If a robot's lift overruns, a striker on the back of its carriage plate must meet a polyurethane buffer at each end of the travel. The buffer is 50 mm in diameter, its axis is parallel to the travel and 32 mm behind the plate, and it gives 35 mm. The column's face is 74 mm behind the plate and must not be touched. A moving mass of 345 kg at 800 mm/s with 2.58 kN of weight brings 200 J, so about 5.7 kN on average and 12 kN at the peak. 200 strikers a year are needed.

The buffer's far edge is 57 mm behind the plate and the column 74 mm, so a striker 62 mm long covers the one and clears the other by 12 mm. A 50 mm square S235 bar, sawn and faced at both ends, is as wide as the buffer and needs no further shaping.

The push acts 32 mm out from the plate and tries to tip the block about its far edge. Both M10 screws therefore run lengthwise through it only 11 mm from the struck face, 39 mm from that edge. Each then carries 12 × 32 / 39 / 2 = 4.9 kN. In the middle of the block the lever would be 25 mm and the pull 7.7 kN.

The heads are sunk by 14 mm, so nothing stands out toward the column. Blackening is enough behind the bellows.

The model, in build123d:

```python
"""Stop lug. z = 0 meets the buffer."""

from build123d import *

CLEARANCE = {3: 3.4, 4: 4.5, 5: 5.5, 6: 6.6, 8: 9, 10: 11, 12: 13.5, 16: 18}
COUNTERBORE = {6: 11, 8: 14, 10: 17.5, 12: 20}
STOP_W = 50
STOP_LUG_L = 62
STOP_SCREW_X = 13
STOP_SCREW_IN = 11
STOP_SINK = 14
UP = (0, 0, 1)
BACK = (0, 1, 0)
SIDES = (-1, 1)
CUT = Mode.SUBTRACT


def facing(at, normal):
    """A place on a face; holes and screws go in against the normal."""
    return Plane(origin=at, z_dir=normal, x_dir=(0, 1, 0) if abs(normal[0]) > 0.99 else (1, 0, 0) if abs(normal[0]) < 0.01 else UP).location


def rod(d, z0, z1, mode=Mode.ADD):
    with Locations((0, 0, (z0 + z1) / 2)):
        Cylinder(d / 2, abs(z1 - z0), mode=mode)


def block(x0, x1, y0, y1, z0, z1, mode=Mode.ADD):
    with Locations(((x0 + x1) / 2, (y0 + y1) / 2, (z0 + z1) / 2)):
        Box(abs(x1 - x0), abs(y1 - y0), abs(z1 - z0), mode=mode)


def drilled(places, d, depth):
    with Locations(*places):
        rod(d, 0, -depth, CUT)


def counterbored(places, thread, sink, depth):
    drilled(places, COUNTERBORE[thread], sink)
    drilled(places, CLEARANCE[thread], depth)


LUG_HOLES = [facing((s * STOP_SCREW_X, STOP_LUG_L, STOP_SCREW_IN), BACK) for s in SIDES]

with BuildPart() as lug:
    block(-STOP_W / 2, STOP_W / 2, 0, STOP_LUG_L, 0, STOP_W)
    counterbored(LUG_HOLES, 10, STOP_SINK, STOP_LUG_L)

result = lug.part
```
